The back of a standing robot's round body must come off for service and give daily access to its electronics. Datum: the vertical axis at floor level.

- Outside, radius/height: 260/258, 256/277, 246/402, 226/509, 160/807, 95/1106 mm. Ends: 258 and 1,098 mm up.
- It meets the front half on the side-to-side plane through the axis, with a 0.5 mm seam.
- Brackets inside an aluminium frame offer M4 threads square to the wall: 288 mm up at 40° either side of straight back, and 876 mm up at 28° either side.
- A frame inside the wall carries a hatch and a 168 × 70 mm connector panel centred 358 mm up. Its M4 threads lie 110 mm to each side, at 345, 490 and 635 mm.
- A computer tray 147 mm wide comes out through the hatch, above the panel.
- 5 to 35 °C; 12 a year.

The shell is a large, plain half-round, so I thermoform it in ABS to a 3.2 mm wall, then rout the opening and drill the holes in a jig. A half-round has π/2 = 1.57 times the area of the flat it is drawn from, so that wall takes sheet of at least 3.2 × 1.57 = 5 mm; I start from 6 mm, since the tool's ends stretch it further. Splitting through the axis lets it draw off the tool.

One opening, 200 mm wide and from 312 to 660 mm up, serves both the panel and the hatch. It is as wide as the frame's screws at ±110 mm sensibly allow, and passes the 147 mm tray. Its 20 mm corners avoid starting cracks in the sheet.

The four bracket holes are 6 mm for M4 screws. Between the lower and upper pairs, 588 mm apart, ABS outgrows aluminium by 67 × 10⁻⁶ × 588 × 15 = 0.6 mm over 15 K, and the holes give 1 mm each way. The frame moves with the shell, so its six holes are 4.5 mm.

The part in CadQuery (millimetres):

```python
"""Rear shell. Comes off backward after four screws, and lays the pan gears, both motors and the electrics open."""

import math
import cadquery as cq

SIDES = (1, -1)
CLEAR = {3: 3.4, 4: 4.5, 5: 5.5}
PROFILE_PLANE = cq.Plane(
    origin=(0, 0, 0),
    xDir=(math.cos(math.radians(18)), -math.sin(math.radians(18)), 0),
    normal=(-math.sin(math.radians(18)), -math.cos(math.radians(18)), 0),
)  # clear of the openings in the shells
BODY_WALL, SEAM_Z, SEAM_R, NECK_Z = 3.2, 258, 260, 1106
BODY = 89, ((256, 277), (246, 402), (226, 509), (160, 807), (95, NECK_Z))
SHELL_TOP_Z = 1098
SIDE_GAP = 0.5
OPENING_W = 200
OPENING_Z = (312, 660)
OPENING_R = 20
FRAME_SCREW_X = 110
FRAME_SCREW_Z = (345, 490, 635)
TOP_Z = 916
SHELF_Z = 243
SHELF_T = 3
SHELF_TOP = SHELF_Z + SHELF_T
BRACKET_TAP_Z = 42
BRACKET_LEAN = 13
LOWER_BRACKET_ANGLES, TOP_BRACKET_ANGLES = (50, 130), (62, 118)


def polar(radius, angle):
    return radius * math.cos(math.radians(angle)), radius * math.sin(math.radians(angle))


def meridian(profile):
    """The chain of tangent arcs of a profile."""
    heading, points = cq.Vector(*polar(1, profile[0])), profile[1]
    arcs = []
    for start, end in zip(points, points[1:]):
        arc = cq.Edge.makeTangentArc(cq.Vector(*start), heading, cq.Vector(*end))
        heading = arc.tangentAt(1)
        arcs.append(arc)
    return arcs


BODY_ARCS = meridian(BODY)


def arc_point(arc, t, inset=0):
    """A point of an arc, or of its parallel further in."""
    point, tangent = arc.positionAt(t), arc.tangentAt(t)
    return point.x - tangent.y * inset, point.y + tangent.x * inset


def radius_at(z):
    """The radius of the body's outside at a height."""
    arc = next(e for e in BODY_ARCS if z <= e.positionAt(1).y)
    centre = arc.arcCenter()
    return centre.x + math.copysign(math.sqrt(arc.radius() ** 2 - (z - centre.y) ** 2), arc.positionAt(0.5).x - centre.x)


def on_body(x, z):
    """A point on the body's back, and the normal there."""
    r = radius_at(z)
    y, slope = math.sqrt(r * r - x * x), (radius_at(z - 5) - radius_at(z + 5)) / 10
    return cq.Vector(x, y, z), cq.Vector(x / r, y / r, slope).normalized()


def bracket_screw(angle, z, lean, gap):
    """The point and outward direction of a screw into a bracket that stands on the shelf, or leans and hangs under the top plate; gap is the wall's curve over the leg."""
    height = polar(BRACKET_TAP_Z, lean)[0] - polar(BODY_WALL + gap, lean)[1]
    z += -height if lean else height
    out, up = polar(1, lean)
    return cq.Vector(*polar(radius_at(z), angle), z), cq.Vector(*polar(out, angle), up)


FRAME_SCREWS = [on_body(s * FRAME_SCREW_X, z) for s in SIDES for z in FRAME_SCREW_Z]
LOWER_SHELL_SCREWS = [bracket_screw(a, SHELF_TOP, 0, 0.25) for a in LOWER_BRACKET_ANGLES]
UPPER_SHELL_SCREWS = [bracket_screw(a, TOP_Z, BRACKET_LEAN, 0.3) for a in TOP_BRACKET_ANGLES]
SHELL_SCREWS = [*LOWER_SHELL_SCREWS, *UPPER_SHELL_SCREWS]


def body_form(inset=0):
    """The solid inside the body's outside, or inside its wall; it runs on past both ends of the shells."""
    start, end = arc_point(BODY_ARCS[0], 0, inset), arc_point(BODY_ARCS[-1], 1, inset)
    foot = 2 * (SEAM_R - inset) - start[0], 2 * SEAM_Z - start[1]
    section = cq.Workplane(PROFILE_PLANE).moveTo(*start)
    for arc in BODY_ARCS:
        section = section.threePointArc(arc_point(arc, 0.5, inset), arc_point(arc, 1, inset))
    return (
        section.lineTo(0, end[1])
        .lineTo(0, foot[1])
        .lineTo(*foot)
        .close()
        .revolve(360, (0, 0, 0), (0, 1, 0))
    )


# The wall behind the side seams
rear = (
    cq.Workplane("XY")
    .box(600, 300, SHELL_TOP_Z - SEAM_Z, centered=(True, False, False))
    .translate((0, SIDE_GAP / 2, SEAM_Z))
)
shell = body_form().intersect(rear).cut(body_form(BODY_WALL))

# The opening in the back
bottom, top = OPENING_Z
service_opening = (
    cq.Workplane("XY")
    .box(OPENING_W, 200, top - bottom)
    .edges("|Y")
    .fillet(OPENING_R)
    .translate((0, 200, (bottom + top) / 2))
)
shell = shell.cut(service_opening)

# Screw holes, drilled from outside
drills = [
    cq.Solid.makeCylinder(d / 2, BODY_WALL + 2, point + out, out * -1)
    for d, screws in ((6, SHELL_SCREWS), (CLEAR[4], FRAME_SCREWS))
    for point, out in screws
]
shell = shell.cut(cq.Workplane("XY").newObject(drills))

result = shell
```
